The worm gear case on a robot's wrist needs a lid, 40 a year. It keeps grease in and rain out, and takes the odd knock against walls.

The case's open face has a bore of 84 mm. The part of it to be covered is a 92 mm disc, merged with a 94 × 66 mm rounded rectangle that forms four ears. In the ears, M5 × 55 cap screws pass at ±40 and ±26 mm from the centre; they go on through the 40 mm case into the fork, and need about 10 mm of thread there. On the axis, the worm wheel's retaining screw turns with the wheel. Its 14 mm head stands 2.3 mm out of the case's face. The joint will be bedded in sealant.

The screws set the thickness: 55 mm less 40 of case and 10 of thread leaves 5. So the lid is a 5 mm plate of 6061, cut by laser to the outline of disc and ears and anodised black.

A flat inner face would foul the wheel's screw by 2.3 mm. A round hollow, 3 mm deep, leaves 0.7 mm to the turning head, and 2 mm of metal outside it. Doming the lid or using a thicker plate would cost more and stand out further.

The hollow is 80 mm across, 4 less than the case's bore. The case's 4 mm rim thus meets full plate all round, with 2 mm to spare inside it, and the sealant has an unbroken seat. Four 5.5 mm holes in the ears pass the screws, whose heads lie on the flat outer face.

CAD program (FreeCAD, mm):

```python
"""Case lid."""

import math
import FreeCAD as App
import Part
from FreeCAD import Vector

CLEAR = {3: 3.4, 4: 4.5, 5: 5.5, 6: 6.6, 8: 9, 10: 11}  # ISO 273
CASE_BORE = {"grip": 56, "pitch": 84}
CASE_LID_T = 5
CASE_D = 92
CASE_TIES = (80, 52)
CASE_EAR = 7


def grid(a, b, about=(0, 0)):
    return [(about[0] + i * a / 2, about[1] + j * b / 2) for i in (-1, 1) for j in (-1, 1)]


def case_outline(height):
    """The wrist gear case's ring and ears, blended, at that height."""
    length = CASE_TIES[0] + 2 * CASE_EAR
    width = CASE_TIES[1] + 2 * CASE_EAR
    ears = Part.makeBox(length, width, height, Vector(-length / 2, -width / 2, 0))
    ears = ears.makeFillet(CASE_EAR, [e for e in ears.Edges if e.BoundBox.ZLength > height / 2])
    body = Part.makeCylinder(CASE_D / 2, height).fuse(ears).removeSplitter()
    corners = [
        e for e in body.Edges
        if e.BoundBox.ZLength > height / 2
        and abs(math.hypot(e.CenterOfMass.x, e.CenterOfMass.y) - CASE_D / 2) < 0.01
    ]
    return body.makeFillet(10, corners)


lid = case_outline(CASE_LID_T)
lid = lid.cut(Part.makeCylinder((CASE_BORE["pitch"] - 4) / 2, 3))
for x, y in grid(*CASE_TIES):
    lid = lid.cut(Part.makeCylinder(CLEAR[5] / 2, CASE_LID_T, Vector(x, y, 0)))

result = lid
Part.show(result)
```
